Behind a 20 mm hole in the end wall of an outdoor robot sits a small driving camera. The hole needs a clear cover that keeps out rain and mud.

- The cover lies on the outside of the flat, painted wall, centred on the hole.
- A guard plate 5 mm thick surrounds it, with an opening of 30 × 32 mm and corner radii of 3 mm.
- It must stay below the guard's face, so that a flat obstacle doesn't strike it.
- The camera looks straight through and must see an undistorted picture.
- Surfaces reach 50 °C in the sun.
- Two per robot, 200 a year.

A flat pane distorts least and needs no tool, so I cut it by laser from 3 mm clear acrylic sheet. Acrylic takes a knock better than glass of that thickness.

The pane measures 29.4 × 31.4 mm, with the guard's own 3 mm corner radius. That leaves an even gap of 0.3 mm, enough for the cut's tolerance and for the acrylic to grow in the sun: 31 mm grows by about 0.07 mm over 30 °C.

Glued to the wall, the pane has a land of (29.4 − 20) / 2 = 4.7 mm beside the hole and 5.7 mm above and below, which seals it without a gasket or screws. Its face lies 2 mm below the guard's.

CAD program (CadQuery, mm):

```python
"""Nose window."""

import cadquery as cq

result = cq.Workplane("XY").rect(29.4, 31.4).extrude(3).edges("|Z").fillet(3)
```
